Each landing leg of our drone has two parallel struts, carbon tubes of 20 mm diameter with their axes 100 mm apart. A brace ties them together part of the way up, so that a knock on one is shared by both. It must go on after the struts are in place, and must not drill or dent them. You design one of the two halves that make up a brace.

Load: a 3 g landing with forward speed drags a leg back with about 118 N. If one strut catches it all, the brace passes half, 59 N, to the other. Nothing else stands near, but weight counts. The brace lives outdoors, close to dust and grass.

An aircraft has two braces. At 60 aircraft a year that makes 240 halves, and one part number for all of them would help.

To go on from the side, the brace is split along the plane through both strut axes. The two halves are the same piece, one turned round: each has a tapped M3 hole at one end, and a clearance hole with a counterbore at the other. So one milling program makes all 240.

Each half is 127 mm long and 10 mm thick, from 6061. Half-round seats of 20 mm lie 100 mm apart, with 3.5 mm of metal round them. The split face is cut back by 0.4 mm, which leaves 0.8 mm between the halves, so the screws clamp the tubes before the halves can meet. The screws stand 16 mm inside the strut axes, close to the seats that they close.

The 59 N runs along the brace as plain push or pull and hardly loads it. The middle is therefore milled out to a 4 mm rail.

The part in CadQuery (millimetres):

```python
"""Brace half."""

import cadquery as cq

STRUT_Y = 50
LEG_TUBE_D = 20
BRACE_H = 10
BRACE_W = 27
BRACE_SCREW_Y = 34
CLEAR = {2: 2.4, 2.5: 2.9, 3: 3.4, 4: 4.5, 5: 5.5}

half = BRACE_W / 2
window = (
    cq.Workplane("XY")
    .box(BRACE_W - 8, 2 * BRACE_SCREW_Y - 12, BRACE_H)
    .edges("|Z")
    .fillet(4.2)
)
brace = (
    cq.Workplane("XY", origin=(0.4, 0, 0))
    .box(half - 0.4, 2 * STRUT_Y + BRACE_W, BRACE_H, centered=(False, True, True))
    .edges("|Z and >X")
    .fillet(6)
    .cut(window)
    .copyWorkplane(cq.Workplane("XY", origin=(0, 0, BRACE_H / 2)))
    .pushPoints([(0, -STRUT_Y), (0, STRUT_Y)])
    .hole(LEG_TUBE_D)
)

side = cq.Workplane("YZ", origin=(half, 0, 0))
brace = brace.copyWorkplane(side).pushPoints([(-BRACE_SCREW_Y, 0)]).hole(3, half)
brace = (
    brace.copyWorkplane(side)
    .pushPoints([(BRACE_SCREW_Y, 0)])
    .cboreHole(CLEAR[3], 6, 4, half)
)

result = brace
```
